- A round jaw slides 10 mm along its axis inside an aluminium housing. This piece must stop it from rolling, and seal the hole it enters by.
- Datum: the jaw's axis. The flat back wall lies 21.9 mm from it, with a 12 H7 hole square to the axis and M3 threads 9.5 mm above and below.
- Jaw: runs in a 22 mm bore with 0.03 mm play. Its flank has a hardened keyway 5 mm wide, with its floor 8.3 mm from the axis and 0.5 mm root radii.
- Load: 10 N m of roll, either way. A fingertip 100 mm from the axis may rock by 0.3 mm at most.
- Outside, coolant; free wall around the hole, 18 mm wide and 32 mm high.
- Quantity: 1,200 a year.

Rock at the fingertip comes from play at a lever of only 10.7 mm, so the fit matters more than strength. The tongue is ground to 4.985 mm. Half its play plus half the bore's gives 0.0225 / 10.7 = 0.0021 rad, or 0.21 mm at 100 mm; if the plug shifts in its hole, that adds to it. H7 lets the hole reach 12.018 mm, where a fixed 11.99 mm plug would add 0.13 mm; that makes 0.34 mm, and misses the limit by 0.04 mm. So I grind each plug to 0.01 mm under its own measured hole; the shift then adds 0.05 mm, and the rock stays at 0.26 mm. Each key therefore stays with its hole, and a spare has to be ground to fit too.

I turn the key from 16MnCr5 bar, mill flange and tongue, case harden it, then grind plug and tongue. The flange is nickel plated against coolant.

The plug, 11.990 to 12.008 mm to suit its hole, fills the hole and takes the roll load, about 1 kN, straight into the wall. It ends 0.3 mm short of the bore, and the tongue reaches on for 2.6 mm. Its tip stays 0.4 mm off the keyway's floor, clear of the root radii.

An O-ring groove leaves 0.8 mm for a 1 mm cord. The flange, 26 x 13 x 3 mm, has 3.4 mm screw holes, so the tongue can align itself in the keyway before the screws are tightened.

CAD program (CadQuery, mm):

```python
"""Guide key."""

import cadquery as cq

LEAD_IN = 0.3  # 45 degree chamfer where two pieces are put together
ROOT_R = 0.5  # inside corners of hardened pieces
DEPTH = 44
RELIEF = 0.1
GUIDE_W = DEPTH - 2 * RELIEF
GUIDE_D = 22
KEY_D = 12  # the smallest H7 hole
KEY_SEAT_PLAY = 0.01  # each plug is ground so much under its own measured hole
KEYWAY_W, KEYWAY_FLOOR, KEY_PLAY = 5, 8.3, 0.015  # tongue and keyway are ground, and paired
KEY_TIP, KEY_SHOULDER = KEYWAY_FLOOR + 0.4, GUIDE_D / 2 + 0.3  # from the guide's axis; the tip clears the keyway's round roots
KEY_L, KEY_BODY_L = GUIDE_W / 2 - KEY_TIP, GUIDE_W / 2 - KEY_SHOULDER
KEY_FLANGE_L, KEY_FLANGE_W, KEY_FLANGE_T = 26, 13, 3
KEY_NECK_D, KEY_NECK_L = 11.8, 1.5
KEY_GROOVE_D = 10.4
KEY_GROOVE_W = 1.5
KEY_SCREW_Z, KEY_SCREW_HOLE = 9.5, 3.4  # the holes let the tongue line itself up in the keyway
SIDES = (-1, 1)

# A flanged plug with a flat tongue along x; z = 0 bears on the back of the housing
r, half = (KEY_D - KEY_SEAT_PLAY) / 2, (KEYWAY_W - KEY_PLAY) / 2
groove, neck, under = KEY_GROOVE_D / 2, KEY_NECK_D / 2, -KEY_NECK_L - KEY_GROOVE_W

flange = (
    cq.Workplane("XY")
    .slot2D(KEY_FLANGE_L, KEY_FLANGE_W, 90)
    .pushPoints([(0, side * KEY_SCREW_Z) for side in SIDES])
    .circle(KEY_SCREW_HOLE / 2)
    .extrude(KEY_FLANGE_T)
)
plug = (
    cq.Workplane("XZ")
    .polyline([(0, 0), (0, -KEY_L), (r - LEAD_IN, -KEY_L), (r, LEAD_IN - KEY_L), (r, under), (groove, under),
               (groove, -KEY_NECK_L), (neck, -KEY_NECK_L), (neck, 0)])
    .close()
    .revolve(360, (0, 0), (0, 1))
)
cheeks = (
    cq.Workplane("XY", origin=(0, 0, -KEY_L))
    .pushPoints([(0, side * (half + KEY_D / 2)) for side in SIDES])
    .box(2 * KEY_D, KEY_D, 2 * (KEY_L - KEY_BODY_L))
    .edges("|X")
    .fillet(ROOT_R)
)
tip_chamfers = (
    cq.Workplane("YZ", origin=(-KEY_D, 0, 0))
    .pushPoints([(side * half, -KEY_L) for side in SIDES])
    .polygon(4, 2 * LEAD_IN)
    .extrude(2 * KEY_D)
)

result = flange.union(plug).cut(cheeks).cut(tip_chamfers)
```
